- A reduction stage of 4.2 to 1 in a toy's gearbox. The same gear is used twice in a row, in two gearboxes.
- Turns freely on a fixed 2 mm steel pin between two bosses 5.1 mm apart. Datum: the lower boss's face.
- Driven by 10 teeth with profile shift +0.3, lying at 0.1 to 3.1 mm in the first place and -0.7 to 2.3 mm in the second.
- Drives 42 teeth with shift -0.3, lying at 2.7 to 4.5 mm or 2.4 to 4.8 mm.
- All gears: module 0.5, 20 degrees, 13 mm centres.
- Speed up to 2,100 rpm. Worst tooth force on the output is 11 N, at motor stall, until a fuse acts.
- Greased and enclosed.
- 800,000 a year.

One moulding has to suit both places, so its teeth cover both sets of heights. The 42-tooth wheel is 1.8 mm thick, from 0.1 to 1.9 mm above the datum, and stays 0.5 mm below the nearest driven gear. The 10 small teeth run on to 4.9 mm, past the far side of either mate. That leaves 0.3 mm of end play.

The small teeth are shifted by +0.3 for a thicker root and the large ones by -0.3, which keeps the 13 mm centres. If one small tooth took the 11 N at its tip, 1.1 mm above a root of 0.74 × 2.4 mm, it would see 6 × 11 × 1.1 / (2.4 × 0.74²) = 55 MPa. That is close to acetal's limit, acceptable only because the fuse ends a stall.

Acetal also runs well on the steel pin, in a 2.15 mm bore. Both sets of teeth form in one mould half, so they stay concentric.

CAD program (build123d, mm):

```python
"""Compound gear. z = 0 is its lower face, which lies 0.1 mm above the datum, the lower boss's face."""

import math
from build123d import *

DEEP_DRAFT = 0.6
LEAD = 0.3
MODULE, BACKLASH, SHIFT = 0.5, 0.1, 0.3
PINION_T = 10
WHEEL_T = 42
BIG_W = 1.8
SMALL_W = 3
RUN_D = 2.15


def step(start, length, angle):
    return start[0] + length * math.cos(math.radians(angle)), start[1] + length * math.sin(math.radians(angle))


def tan(angle):
    return math.tan(math.radians(angle))


def peg(start, end, d, draft=DEEP_DRAFT):
    """A round boss or hole, d across at its end and wider toward its start."""
    run = Vector(end) - Vector(start)
    plane = Plane(start, z_dir=run)
    return Solid.make_cone(d / 2 + run.length * tan(draft), d / 2, run.length,
        plane) if draft else Solid.make_cylinder(d / 2, run.length, plane)


def lead_in(mouth, way, d, size=LEAD):
    """The chamfer at the mouth of a bore that runs that way along z."""
    return peg(mouth, Vector(mouth) + Vector(0, 0, way * (size + 0.1)), d - 0.2, 45)


def spur(teeth, shift):
    """An involute gear, 20 degrees, with a tooth on +x."""
    pitch = MODULE * teeth / 2
    base, tip, root = pitch * math.cos(math.radians(20)), pitch + MODULE * (1 + shift), pitch - MODULE * (1.25 - shift)
    start = max(base, root)

    def half(r):
        roll = math.acos(min(base / r, 1))
        thick = MODULE * (math.pi / 2 + 2 * shift * tan(20)) - BACKLASH / 2
        return math.degrees(thick / (2 * pitch) + tan(20) - math.radians(20) - math.tan(roll) + roll)

    edges = []
    for k in range(teeth):
        a = 360 * k / teeth
        rise, fall = ([step((0, 0), r, a + side * half(r)) for r in (start, (start + tip) / 2, tip)] for side in (-1, 1))
        foot, heel, on = step((0, 0), root, a - half(start)), step((0, 0), root, a + half(start)), step((0, 0), root,
            a + 360 / teeth - half(start))
        edges += [Edge.make_three_point_arc(*rise), Edge.make_line(rise[2], fall[2]), Edge.make_three_point_arc(*fall[::-1]),
            Edge.make_line(heel, on)]
        if start > root:
            edges += [Edge.make_line(foot, rise[0]), Edge.make_line(fall[0], heel)]
    return Face(Wire(edges))


with BuildPart() as gear:
    extrude(spur(WHEEL_T, -SHIFT), BIG_W, dir=(0, 0, 1))
    extrude(spur(PINION_T, SHIFT), BIG_W + SMALL_W, dir=(0, 0, 1))
    Hole(RUN_D / 2)
    add(lead_in((0, 0, 0), 1, RUN_D), mode=Mode.SUBTRACT)

result = gear.part
```
